Under the lid of a water-squirting clock, this part stops a filling door level with the lid and leaves a way in for a bottle neck of 30 mm. The lid has a 52 mm square opening, and the 50 mm square door closes within it, flush with the lid's underside. Measured from the opening's centre towards the hinge, 3 mm screw points come through the door at 14.5 mm and through the lid at 36.5 mm, each pair 27 mm apart, and a screw head 5 mm across lies in the door's underside 15 mm the other way. A ring on the water cup lies 6 mm below the lid's underside; hand pressure and splashes are the only loads, and one is needed each year.

A plain square frame can lap under both the lid and the door. Laser-cut plywood suits it, varnished because water is poured through it.

The outside is 61 mm square, which overlaps the lid's 52 mm opening by 4.5 mm all round for glue. The inside is 41 mm square, which puts a 4.5 mm ledge under every edge of the door and leaves 11 mm more than the bottle neck needs.

Those widths also miss the screws. The door's screw points end 4.5 mm inside the opening's edge, and the knob screw's head is 3 mm inside it. The lid's screw points come through 4.5 mm outside the frame. The door can therefore close flat on the ledge, and the frame can be glued flat to the lid.

The sheet is 5 mm thick, which leaves 1 mm above the cup's ring.

CAD program (build123d, mm):

```python
"""Hatch frame."""

from build123d import *

PLY = 5
FRAME, FRAME_OPENING = 61, 41

with BuildPart() as frame:
    with BuildSketch():
        Rectangle(FRAME, FRAME)
        Rectangle(FRAME_OPENING, FRAME_OPENING, mode=Mode.SUBTRACT)
    extrude(amount=PLY)

result = frame.part
```
